Lower half of a toy quadcopter's folding arm: it closes round the motor and stands on the ground. Millimetres: u from the pivot axis, z from the ground.

- Body: post Ø3.4; lug floor z 18.2, with 0.5 deep grooves from u 3 at the open and folded positions, flanks 55° and 42°; an upper lug, under which the arm can rise 0.1.
- Hold the open arm against 2 N sideways at u 19.
- Motor: Ø7, axis u 19, bottom z 10.7; it needs cooling air. Two 0.5 mm leads leave its bottom and run hidden to the body.
- Upper half: meets at z 20.4; beam 6 wide, inner width 4, roof underside z 21.7, root Ø6.5, side walls from u 1.
- Upper half's catch loop, outboard: opening 3.6 wide, bar top z 18.2, inside 4.6 from the motor axis.
- Landing: 5 N up on the foot. Pressing on a propeller pushes the motor down.
- 800,000 a year.

This piece takes the landings and contains a spring, so it is injection moulded in polypropylene, drawn downward.

The cup is 9 mm across and steps down to a 2.3 mm foot. A ledge 0.25 mm below the motor takes the push when a propeller goes on, yet a long motor cannot hold the catch open. Four crush ribs centre the can. Three slots, 1.7 mm wide and open at the bottom, let in air. A rib on the inner side covers the rising leads.

The detent is a tongue of the beam's floor, 3.1 x 1.3 mm and 6.7 mm long, with a ridge under its tip. The ridge leaves its groove after 0.5 mm, but the arm rises 0.1 mm first, so the tongue bends 0.4 mm, which takes about 3.8 N. On 55° flanks with 14° of friction that holds 3.8 x tan 69° x 3.85 / 19 = 2.0 N, which leaves nothing to spare over the 2 N needed. Before it is made, the tongue must go from 1.3 to 1.4 mm thick: 2.0 x (1.4 / 1.3)³ = 2.5 N, to be tested.

Horns at the root hook behind the upper half's walls and stop the halves sliding. Two tenons press in by 0.04 mm a side, and a barb engages the loop.

The model, in FreeCAD:

```python
"""Motor cup."""

import math
import FreeCAD as App
import Part
from FreeCAD import Vector

WALL = 1
GAP = 0.1  # clearance to the upper half
ARM_LENGTH = 19
MOUTH_BOTTOM = 18.2
POST_D = 3.4
PIVOT_PLAY = 0.2
LEAD_IN = 0.4
BEAM_WIDTH, BEAM_BOTTOM, ARM_SEAM, BEAM_TOP = 6, 18.3, 20.4, 22.7
BEAM_FLOOR, BEAM_ROOF = BEAM_BOTTOM + WALL, BEAM_TOP - WALL
ROOT_D, ROOT_ROOM_D, EYE_D = 6.5, 4.7, 5.5  # the leads pass the post inside the root
HORN_BACK, HORN_FRONT, PILLAR_WIDTH = -0.6, 1, 1.6
TENON_START, TENON_LENGTH, TENON_PRESS, TENON_GAP = 10.8, 2, 0.04, 1.6
POD_D = 9  # a mouldable wall round the motor
POD_TOP = 27.7
COLLAR_D, COLLAR_HEIGHT = 9.7, 1
CUP_BOTTOM, STEP_D, STEP_BOTTOM, FOOT_D = 7.2, 5, 5, 2.3
CUP_SPINE = (5.1, 3.4)
LEAD_WAY = (4.15, 1.4)
SLOT_ANGLES, SLOT_WIDTH, SLOT_TOP, SLOT_RADIUS = (0, 112, -112), 1.7, 14.5, 0.6
CATCH_WIDTH = 3.6
CATCH_BOTTOM = 17.2
CATCH_BAR = 1
BARB = 0.32
DETENT_TIP = 3.3
DETENT_ROOT = 10
DETENT_WIDTH = 3.1
DETENT_THICKNESS = 1.3
RIDGE_LENGTH, RIDGE_CREST, RIDGE_DEPTH = 1.1, 0.4, 0.5
OPEN_FLANK = 55
MOTOR_D = 7
MOTOR_LENGTH = 16
MOTOR_TOP = POD_TOP - WALL
MOTOR_BOTTOM = MOTOR_TOP - MOTOR_LENGTH
MOTOR_LEDGE = MOTOR_BOTTOM - 0.25  # so that a long motor can't keep the catch from closing
MOTOR_PRESS = 0.2
MOTOR_PLAY = 0.12
CRUSH_RIB_D = 0.8
CUP_RIB_ANGLES, CUP_RIB_TOP = (50, 145, -145, -50), 19.5

UP = Vector(0, 0, 1)
POD_AXIS = Vector(ARM_LENGTH, 0, 0)


def ring(corners, radii):
    """A closed wire through an outline's corners, each rounded by its radius."""
    turns = []
    for a, b, c, r in zip(corners[-1:] + corners, corners, corners[1:] + corners[:1], radii):
        u, v = (a - b).normalize(), (c - b).normalize()
        half = u.getAngle(v) / 2
        back = r / math.tan(half)
        middle = (u + v).normalize() * (back * (1 - math.sin(half)) / math.cos(half))
        turns.append((b + u * back, b + middle, b + v * back))
    edges = []
    for r, turn, following in zip(radii, turns, turns[1:] + turns[:1]):
        if r:
            edges.append(Part.Arc(*turn).toShape())
        if (following[0] - turn[2]).Length > 1e-6:
            edges.append(Part.makeLine(turn[2], following[0]))
    return Part.Wire(edges)


def prism(x0, x1, y0, y1, r, z0, z1, draft):
    """A rounded oblong drawn from z0 to z1, narrowing by the draft."""
    wires = []
    for z, by in ((z0, 0), (z1, abs(z1 - z0) * math.tan(math.radians(draft)))):
        corners = [Vector(x0 + by, y0 + by, z), Vector(x1 - by, y0 + by, z),
                   Vector(x1 - by, y1 - by, z), Vector(x0 + by, y1 - by, z)]
        wires.append(ring(corners, [r - by] * 4))
    return Part.makeLoft(wires, True, True)


def block(x0, x1, y0, y1, z0, z1):
    return Part.makeBox(x1 - x0, y1 - y0, z1 - z0, Vector(x0, y0, z0))


def bar(corners, along):
    """A section, drawn along a vector."""
    return Part.Face(Part.makePolygon(corners + corners[:1])).extrude(along)


def pin(d, z0, z1):
    """A round boss or hole at the pivot."""
    return Part.makeCylinder(d / 2, z1 - z0, Vector(0, 0, z0))


def pod_cone(r0, r1, z0, z1, turn=0):
    """A round stage about the motor's axis, with its seam turned away from +x."""
    return Part.makeCone(r0, r1, z1 - z0, Vector(ARM_LENGTH, 0, z0)).rotated(POD_AXIS, UP, turn)


def detent_ridge():
    """The ridge under the tip of an arm's detent tongue, along +x from the pivot."""
    high = BEAM_BOTTOM - MOUTH_BOTTOM + RIDGE_DEPTH
    crest = RIDGE_CREST / 2
    root = crest + high / math.tan(math.radians(OPEN_FLANK))
    section = [(-crest, BEAM_BOTTOM - high), (crest, BEAM_BOTTOM - high), (root, BEAM_BOTTOM), (-root, BEAM_BOTTOM)]
    return bar([Vector(DETENT_TIP, y, z) for y, z in section], Vector(RIDGE_LENGTH, 0, 0))


def behind_horns(back):
    """Above the seam, the root's walls belong to the cup: its two horns hook behind the arm's walls, so that the halves can't slide on each other in a landing."""
    section = [(back, ARM_SEAM), (HORN_FRONT, ARM_SEAM), (HORN_FRONT - 0.2, BEAM_ROOF), (back, BEAM_ROOF)]
    return bar([Vector(x, ROOT_D, z) for x, z in section], Vector(0, -2 * ROOT_D, 0))


def collar(z):
    """The ring at the pod's seam, open where the catch lies."""
    opening = CATCH_WIDTH / 2 + WALL + GAP
    band = Part.makeCylinder(COLLAR_D / 2, COLLAR_HEIGHT, Vector(ARM_LENGTH, 0, z))
    return band.cut(block(ARM_LENGTH, ARM_LENGTH + POD_D, -opening, opening, z, z + COLLAR_HEIGHT))


def cup_room():
    """The room in the cup: the motor's bore, a ledge that takes the push when a propeller goes on, and the hollow step under it."""
    bore, ledge = (MOTOR_D + MOTOR_PLAY) / 2, MOTOR_D / 2 - 0.4
    return [
        pod_cone(STEP_D / 2 - WALL - 0.2, STEP_D / 2 - WALL, STEP_BOTTOM + WALL, CUP_BOTTOM + WALL),
        pod_cone(ledge - 0.05, ledge, CUP_BOTTOM + WALL, MOTOR_LEDGE),
        pod_cone(bore, bore + 0.095, MOTOR_LEDGE, ARM_SEAM - 0.3, 180),
        pod_cone(bore + 0.095, bore + 0.2, ARM_SEAM - 0.3, ARM_SEAM, 180),
    ]


inner, pod, spine, floor = BEAM_WIDTH / 2 - WALL, ARM_LENGTH, ARM_LENGTH - CUP_SPINE[0], BEAM_BOTTOM + DETENT_THICKNESS

foot, tip = CATCH_BOTTOM + CATCH_BAR + GAP, (POD_D + GAP) / 2 + BARB
section = [(4, foot), (tip, foot), (tip, foot + 0.5), (POD_D / 2 - 0.05, ARM_SEAM - GAP), (4, ARM_SEAM - GAP), (4, foot)]
barb = Part.Face(Part.makePolygon([Vector(pod + r, 0, z) for r, z in section]))
barb = barb.rotated(POD_AXIS, UP, -30).revolve(POD_AXIS, UP, 60)
barb = barb.common(block(pod, pod + 7, -CATCH_WIDTH / 2 + GAP, CATCH_WIDTH / 2 - GAP, 0, 30))

horns = pin(ROOT_D, ARM_SEAM, BEAM_ROOF).common(behind_horns(HORN_BACK))

pillar = pin(ROOT_D, BEAM_FLOOR, BEAM_ROOF).common(
    block(-ROOT_D, -ROOT_ROOM_D / 2, -PILLAR_WIDTH / 2, PILLAR_WIDTH / 2, BEAM_FLOOR, BEAM_ROOF))

low = (SLOT_WIDTH + 0.1) / 2
high = low - (SLOT_TOP - CUP_BOTTOM) / math.tan(math.radians(89.4))
window = [(-low, CUP_BOTTOM), (low, CUP_BOTTOM), (high, SLOT_TOP), (-high, SLOT_TOP)]
window = ring([Vector(pod + MOTOR_D / 2 - 0.6, y, z) for y, z in window], [0, 0, SLOT_RADIUS, SLOT_RADIUS])
slot = Part.Face(window).extrude(Vector(3, 0, 0))

beam = pin(ROOT_D, BEAM_BOTTOM, ARM_SEAM).fuse(
    block(0, ARM_LENGTH, -BEAM_WIDTH / 2, BEAM_WIDTH / 2, BEAM_BOTTOM, ARM_SEAM)).removeSplitter()
beam = beam.makeChamfer(0.2, [e for e in beam.Edges if abs(e.CenterOfMass.z - BEAM_BOTTOM) < 1e-6])

# cup, step and foot
lean = math.atan2(0.12, ARM_SEAM - CUP_BOTTOM)
bend = 0.6 * math.tan(math.pi / 4 - lean / 2)  # from the cup's lower corner to the end of its rounding
wall_r, wall_z = POD_D / 2 - 0.12 + bend * math.sin(lean), CUP_BOTTOM + bend * math.cos(lean)
profile = [
    (0, 0, 0),
    (FOOT_D / 2 - 0.05, 0, 1),
    (FOOT_D / 2 + 0.05, STEP_BOTTOM, 0),
    (STEP_D / 2 - 0.1, STEP_BOTTOM, 0.7),
    (STEP_D / 2 + 0.1, CUP_BOTTOM, 0),
    (POD_D / 2 - 0.12, CUP_BOTTOM, 0.6),
    (wall_r, wall_z, 0),
    (0, wall_z, 0),
]
profile = ring([Vector(pod + r, 0, z) for r, z, _ in profile], [p[2] for p in profile])
cup = beam.fuse([
    Part.Face(profile).revolve(POD_AXIS, UP, 360),
    pod_cone(wall_r, POD_D / 2, wall_z, ARM_SEAM, 180),
    prism(spine, pod - 2.1, -CUP_SPINE[1] / 2, CUP_SPINE[1] / 2, 1.3, floor, CUP_BOTTOM + 0.1, 0.6),
    collar(ARM_SEAM - COLLAR_HEIGHT),
    barb,
    horns,
])

# root and channel: the leads leave between a horn and the pillar, toward the body
cup = cup.cut([
    pin(ROOT_ROOM_D, BEAM_FLOOR, BEAM_ROOF),
    block(0, spine - GAP, -inner, inner, floor, BEAM_ROOF),
    block(0, DETENT_TIP, -inner, inner, BEAM_FLOOR, BEAM_ROOF),
    block(-ROOT_D, HORN_BACK, -ROOT_D, ROOT_D, BEAM_FLOOR, ARM_SEAM),
])

# two tenons press in between the arm's walls, and line up the eyes
tight, top = inner + TENON_PRESS, BEAM_ROOF - GAP
tenon = [(TENON_GAP / 2, floor), (tight, floor), (tight, top - LEAD_IN), (tight - 0.3, top), (TENON_GAP / 2, top)]
tenons = [bar([Vector(TENON_START, side * y, z) for y, z in tenon], Vector(TENON_LENGTH, 0, 0)) for side in (1, -1)]
cup = cup.fuse([pillar] + tenons)

cup = cup.cut([
    block(spine - WALL, pod, -LEAD_WAY[1] / 2, LEAD_WAY[1] / 2, floor, ARM_SEAM),
    prism(pod - LEAD_WAY[0] - GAP, pod, -LEAD_WAY[1] / 2 - 0.05, LEAD_WAY[1] / 2 + 0.05, 0.45,
          ARM_SEAM, CUP_BOTTOM + WALL + 0.05, 0.55),
] + cup_room())

# crush ribs centre the cup on the can, so that the catch has no play
rib_x = pod + (MOTOR_D - MOTOR_PRESS + CRUSH_RIB_D) / 2
rib_r = (CRUSH_RIB_D - 0.18) / 2
rib = Part.makeCone(CRUSH_RIB_D / 2, rib_r, CUP_RIB_TOP - MOTOR_LEDGE, Vector(rib_x, 0, MOTOR_LEDGE))
rib = rib.fuse(Part.makeCone(rib_r, 0.1, 0.5, Vector(rib_x, 0, CUP_RIB_TOP)))
cup = cup.fuse([rib.rotated(POD_AXIS, UP, a) for a in CUP_RIB_ANGLES])

# cooling slots, open to the bottom
cup = cup.cut([slot.rotated(POD_AXIS, UP, a) for a in SLOT_ANGLES])

# eye for the post, with a lead-in, and the detent: a tongue of the floor with a ridge under its tip
eye_d = POST_D + PIVOT_PLAY
gap = block(0, DETENT_ROOT, -inner, inner, BEAM_BOTTOM, floor).cut([
    pin(EYE_D, BEAM_BOTTOM, floor),
    block(DETENT_TIP, DETENT_TIP + DETENT_ROOT, -DETENT_WIDTH / 2, DETENT_WIDTH / 2, BEAM_BOTTOM, floor),
])
cup = cup.cut([
    gap,
    pin(eye_d, BEAM_BOTTOM, floor),
    Part.makeCone((eye_d + 1.5 * LEAD_IN) / 2, eye_d / 2, LEAD_IN, Vector(0, 0, BEAM_BOTTOM)),
])
cup = cup.fuse(detent_ridge()).removeSplitter()

result = cup
Part.show(result)
```
